- Purpose: grip a cable bundle inside a robot's upper arm, so that the elbow's twist ends here and doesn't travel along the leads.
- Bundle: nine leads and hoses, 13.2 wide and 10.6 high, with 91 mm² of section between them. It is wrapped in foam 4 mm thick that should work at 2.5 mm.
- Arm: a flat pad 50 × 17 mm. Datum is the pad's centre; two M4 threads lie on its long axis, 19.1 mm each side.
- A cover's inner face lies 21 mm above the pad.
- The elbow turns 120° one way and 50° the other, all day.
- Dry, some grease. One in each arm, 400 arms a year.

The grip has to be firm without cutting into any lead, so the foam sets the inside size. Allowing 2.5 mm all round gives 13.2 + 5 = 18.2 mm wide and 10.6 + 5 = 15.6 mm high. With the foam at its free 4 mm the opening is 10.2 × 7.6 = 78 mm². The leads fill 91, so the foam presses on them however they settle.

A strip of 1.5 mm DC01, 15 mm wide, is laser cut, bent into a hat shape and zinc plated. Its top is 17.1 mm above the pad, about 4 mm under the cover.

Each foot reaches 15 mm out from the inside, with a 4.5 mm hole at 10 mm. That keeps the M4 head clear of the bend and puts the holes over the threads 38.2 mm apart.

The part in CadQuery (millimetres):

```python
"""Arm saddle."""

import cadquery as cq

CLEARANCE = {2.5: 2.9, 3: 3.4, 4: 4.5, 5: 5.5, 6: 6.6, 8: 9}
BUNDLE_H = 10.6
BUNDLE_W = {13: 18.3, 11: 15.2, 9: 13.2}

t = 1.5
strip = 15
bend = 1.5
reach = 10  # from its inside to a screw
foot = 5
squeezed = 2.5


def both_sides(half):
    return [*half, *((-x, y) for x, y in reversed(half))]


def saddle_room(count):
    """Width and height inside the saddle for a bundle of so many leads."""
    return BUNDLE_W[count] + 2 * squeezed, BUNDLE_H + 2 * squeezed


count = 9
width, height = saddle_room(count)
end = width / 2 + reach + foot

line = both_sides([(-end, 0), (-width / 2, 0), (-width / 2, height)])
upper = both_sides([(-end, t), (-width / 2 - t, t), (-width / 2 - t, height + t)])

part = cq.Workplane("XZ").polyline(line + upper[::-1]).close().extrude(strip / 2, both=True)

# Inside of each bend, then its outside
inside = both_sides([(-width / 2 - t, t), (-width / 2, height)])
outside = both_sides([(-width / 2, 0), (-width / 2 - t, height + t)])
for corners, radius in ((inside, bend), (outside, bend + t)):
    for x, z in corners:
        part = part.edges("|Y").edges(cq.selectors.NearestToPointSelector((x, 0, z))).fillet(radius)

# Screw holes
screws = (
    cq.Workplane("XY", origin=(0, 0, t))
    .pushPoints([(-width / 2 - reach, 0), (width / 2 + reach, 0)])
    .circle(CLEARANCE[4] / 2)
    .extrude(-(t + 0.5))
)

result = part.cut(screws)
```
